- Sits under a gantry carriage, between the two ends of its drive belt. Both ends are drawn toward it to tension the belt.
- Datum: the middle of the plate's underside, on the floor of a groove 21 mm wide and 0.5 mm deep that runs the plate's whole length. The block lies in this groove.
- Plate: two holes of 5.5 mm on the centre line, 15 mm either side of the datum. Their M5 screws reach 5.5 mm below the plate.
- Belt-end holders, one each way along the rail: the near face starts 22.5 mm from the datum and must be free to come 2.5 mm closer.
- Each holder pulls by two M3 screws, 5.5 mm either side of the centre line and 3 mm below the plate. Their tips start 11.5 mm from the datum. A third M3 screw pushes back on the centre line.
- Room below: 13 mm to the rail, but only 6 mm at the ends: each belt end and its clamp start 20 mm from the datum and come 2.5 mm closer with their holder.
- Load: up to 380 N from one belt end.
- 1,500 a year, in a dry hall.

Everything here is a straight hole in a small block, so I saw it from aluminium flat bar and drill and tap it in a jig. At 1,500 a year the jig is all the tooling it needs.

The block is 40 mm long, which leaves the 2.5 mm of take-up at each end. It is 6 mm thick, all that the belt ends leave: the M3 threads lie at mid thickness with 1.5 mm of metal above and below, and the M5 screws use 5.5 mm of it.

The M3 threads are 12 mm deep. The screws start with 8.5 mm engaged and reach 11 mm when the take-up is used, so they never bottom. Each carries 380 / 2 = 190 N from the belt, and half of the third screw's push. Tightened to 0.5 N m, that screw pushes with about 0.5 / (0.2 × 0.003) = 830 N, so each carries up to 190 + 415 = 605 N, or 120 MPa on its stress area of 5.03 mm². An A2-70 screw yields at 450 MPa. They pass the M5 threads with 1.5 mm between.

The end faces stay plain at the centre. The third screw bears there and locks the setting.

The model, in build123d:

```python
"""Belt anchor. y points up to the plate and z along the rail; the brief's datum lies at y = 39.5."""

from dataclasses import dataclass
from build123d import *

DOWN = (0, -1, 0)
BOTH = (1, -1)
STANDING = (Align.CENTER, Align.CENTER, Align.MIN)
PITCH = {2: 0.4, 2.5: 0.45, 3: 0.5, 4: 0.7, 5: 0.8, 6: 1.0, 12: 1.0}
TRACK_H = 30
RELIEF_DEPTH = 0.5


@dataclass(frozen=True)
class Guide:
    """Sizes of a bearing housing, measured from the middle of its track."""
    length: float
    inner: float
    outer: float
    top: float
    bottom: float
    bore: float
    thread: int
    hole_out: float
    hole_pitch: float


ROUND = Guide(length=29, inner=9.5, outer=16.5, top=9, bottom=7.5, bore=12.5, thread=6, hole_out=10, hole_pitch=16)
PLATE_H = TRACK_H + ROUND.top
ANCHOR_SCREW_AT = 15
ANCHOR_L = 40
TENSIONER_W = 20
TENSIONER_T = 6
TENSION_SCREW_OUT = 5.5
TENSIONER_TOP = PLATE_H + RELIEF_DEPTH


@dataclass(frozen=True)
class Holes:
    """Like holes: their mouths and direction, diameter, depth, and counterbore (diameter, depth) or countersink."""
    name: str
    at: list
    way: tuple
    d: float
    depth: float
    through: bool = True
    tapped: bool = False
    reamed: bool = False
    sink: tuple = None
    cone: float = 0

    @property
    def core(self):
        return self.d - PITCH[self.d]

    @property
    def core_depth(self):
        return self.depth + 3 * PITCH[self.d]

    def seats(self):
        """Where the screws of these holes bear."""
        return [facing(Vector(p) + Vector(self.way) * (self.sink[1] if self.sink else 0), -Vector(self.way)) for p in self.at]


def facing(point, way):
    return Plane(point, z_dir=way).location


def drill(*groups):
    """Cuts the holes into the piece that is being built."""
    for h in groups:
        with Locations(*[facing(p, h.way) for p in h.at]):
            Cylinder(h.d / 2, h.depth, align=STANDING, mode=Mode.SUBTRACT)
            if h.tapped and not h.through:
                Cylinder(h.core / 2, h.core_depth, align=STANDING, mode=Mode.SUBTRACT)
            if h.reamed and not h.through:
                with Locations((0, 0, h.depth)):  # the drill's point
                    Cone(h.d / 2 - 0.1, 0, 0.3 * h.d, align=STANDING, mode=Mode.SUBTRACT)
            if h.sink:
                Cylinder(h.sink[0] / 2, h.sink[1], align=STANDING, mode=Mode.SUBTRACT)
            if h.cone:
                Cone(h.cone / 2, h.d / 2, (h.cone - h.d) / 2, align=STANDING, mode=Mode.SUBTRACT)


TENSION_H = TENSIONER_TOP - TENSIONER_T / 2
ANCHOR_HOLES = [
    Holes("fixing threads", [(0, TENSIONER_TOP, s * ANCHOR_SCREW_AT) for s in BOTH], DOWN, 5, TENSIONER_T, tapped=True),
    *[Holes("tension threads", [(s * TENSION_SCREW_OUT, TENSION_H, end * ANCHOR_L / 2) for s in BOTH], (0, 0, -end), 3, 12, through=False, tapped=True) for end in BOTH]]

with BuildPart() as anchor:
    with Locations((0, TENSION_H, 0)):
        Box(TENSIONER_W, TENSIONER_T, ANCHOR_L)
    drill(*ANCHOR_HOLES)

result = anchor.part
```
